A hydraulic cylinder lies in the recess of a beam, with a spherical eye at each end held in a fork. Design the pin that joins eye and fork.

- The fork has two lugs 15 mm thick with an 18 mm gap, 48 mm overall. Their holes are reamed to 20 mm.
- The eye's ball is 16 mm wide with a 20 mm bore.
- The pin stands upright. It goes in from above, where only 65 mm is free between the fork and the flange overhead.
- Force: 19.6 kN pushing and 10 kN pulling, at each stroke.
- It has to come out for a cylinder change and must not work loose through vibration.
- Wet and dusty surroundings.
- Quantity: 80 a year.

With 19.6 kN in double shear the pin sees only 31 MPa; bending matters more. Half the force at about 12.5 mm gives 122 Nm, or 157 MPa in a 20 mm shank. Heat-treated 42CrMo4 carries that easily and resists wear in the lugs.

The pin is turned from bar to 19.96 mm, a running fit in the reamed holes. It is zinc-plated, so that it does not rust fast in the lugs and comes out again; the 19.96 mm is measured over the zinc. A 30 × 4 mm head rests on the upper lug, so gravity helps to keep the pin in. Below the fork, a 1.3 mm groove, 19 mm in diameter, takes a snap ring. It starts 49.2 mm from the head, which leaves room for a 1 mm shim and 0.2 mm of float.

Overall the pin is 58 mm long and passes through the 65 mm space. A 1 mm chamfer at the tail leads it in, and another breaks the top edge of the head.

The part in FreeCAD (millimetres):

```python
"""Eye pin."""

import FreeCAD as App
import Part
from FreeCAD import Vector

PIN_D, PIN_FIT, PIN_HEAD_D, PIN_HEAD_T, PIN_TAIL, PIN_CHAMFER = 20, 0.04, 30, 4, 3.5, 1  # 20 H7/f8
CLIP_D = 19
CLIP_GROOVE = 1.3
PIN_FLOAT = 1.2
EYE_PLAY = 2
BALL_T = 16
LUG_T = 15
FORK_GAP = BALL_T + EYE_PLAY
FORK_H = FORK_GAP + 2 * LUG_T


def pin_length(grip):
    return grip + PIN_FLOAT + CLIP_GROOVE + PIN_TAIL


def pin(grip):
    """A headed pin with a circlip groove; the shank points up."""
    r, length = (PIN_D - PIN_FIT) / 2, pin_length(grip)
    head_r = PIN_HEAD_D / 2
    groove_z = grip + PIN_FLOAT
    profile = [
        (0, -PIN_HEAD_T),
        (head_r - PIN_CHAMFER, -PIN_HEAD_T),
        (head_r, -PIN_HEAD_T + PIN_CHAMFER),
        (head_r, 0),
        (r, 0),
        (r, groove_z),
        (CLIP_D / 2, groove_z),
        (CLIP_D / 2, groove_z + CLIP_GROOVE),
        (r, groove_z + CLIP_GROOVE),
        (r, length - PIN_CHAMFER),
        (r - PIN_CHAMFER, length),
        (0, length),
    ]
    points = [Vector(x, 0, z) for x, z in profile]
    face = Part.Face(Part.makePolygon(points + points[:1]))
    return face.revolve(Vector(0, 0, 0), Vector(0, 0, 1), 360)


def make_eye_pin():
    return pin(FORK_H)


result = make_eye_pin()
Part.show(result)
```
